This stem guides the poppet of a vacuum relief valve, carries its closing spring and limits its lift. Distances are below the poppet's underside, with the valve shut.

- The poppet has a blind M3 hole, threaded 5 mm deep. Gas trapped in it must get out.
- The stainless seat has a 4.0 mm guide hole from 1.1 to 16.1 mm. It opens there into a 10 mm well.
- The spring is 9 mm outside and 7.2 mm inside. It presses from the well's floor on a washer at 30.1 mm, 1 mm thick with a 4.3 mm hole. A clip for a 3.2 mm groove holds the washer.
- Lift must stop at 3 mm. The spring then pushes with 19 N; gas may pull the poppet with 20 N.
- It slides dry, in nitrogen at 65 °C or in vacuum, in any attitude.
- 600 a year.

Dry stainless sliding on stainless can gall, and a relief valve that sticks is useless. The seat is stainless, so the stem is phosphor bronze, turned from drawn rod. At 3.9 mm it has 0.1 mm of play in the guide.

A collar 6.5 mm across does two jobs. Its upper end lies 3 mm below the well's floor and stops the lift there. Its 10.5 mm length keeps the spring centred, with 0.35 mm of space all round.

The washer and clip go on from below, after the stem has been passed up through the seat. Beyond the clip's groove, 1.4 mm of full-size stem holds the clip.

A 1 mm hole down from the threaded end meets a 0.8 mm cross hole just below the poppet. It lets gas out of the blind thread through the guide's clearance. The thread's 2.3 mm neck is the weakest section: 20 N / 3.4 mm² = 6 MPa.

CAD program (CadQuery, mm):

```python
"""Relief stem. z = 0 is its threaded end, 4 mm above the poppet's underside; z points up."""

import cadquery as cq

PLAY = 0.05
BREAK = 0.5  # edge chamfer
KNURL_H = 11
LID_GAP = 3.1
SEAT_L = 8
SEAT_WELL = (10, 2)
RELIEF_LIFT = 3
STEM_D = 4
STEM_THREAD = 4
STEM_NECK = (2.3, 1)
STEM_COLLAR = 6.5
RELIEF_SPRING = dict(wire=0.9, outer=9, active_coils=6, free_length=21.5, fitted_length=14)  # lifts at 0.2 bar
BLEED_D, BLEED_Z = 1, -5.5  # vents the poppet's blind thread
WASHER_T, CLIP_GROOVE, CLIP_T, STEM_TIP = 1, 3.2, 0.6, 3  # DIN 6799


def disc(d, z0, z1):
    return cq.Workplane("XY", origin=(0, 0, z0)).circle(d / 2).extrude(z1 - z0)


def groove(inner, outer, z, width):
    return cq.Workplane("XY", origin=(0, 0, z)).circle(outer / 2).circle(inner / 2).extrude(width)


WELL_FLOOR = SEAT_WELL[1] - SEAT_L - KNURL_H - LID_GAP
RELIEF_STOP, RELIEF_WASHER = WELL_FLOOR - RELIEF_LIFT, WELL_FLOOR - RELIEF_SPRING["fitted_length"]

cross_bleed = (
    cq.Workplane("YZ", origin=(0, 0, BLEED_Z))
    .circle((BLEED_D - 0.2) / 2)
    .extrude(STEM_D, both=True)
)

result = (
    disc(STEM_D - 0.1, RELIEF_WASHER - STEM_TIP, -STEM_THREAD)
    .union(disc(STEM_COLLAR, RELIEF_WASHER + BREAK, RELIEF_STOP))
    .union(disc(3, -STEM_THREAD, 0))
    .cut(groove(STEM_NECK[0], STEM_D, -STEM_THREAD, STEM_NECK[1]))
    .cut(groove(CLIP_GROOVE, STEM_D, RELIEF_WASHER - WASHER_T - CLIP_T, CLIP_T + PLAY))
    .faces(">Z").edges().chamfer(0.3)
    .cut(disc(BLEED_D, BLEED_Z - BLEED_D, 0))
    .cut(cross_bleed)
)
```
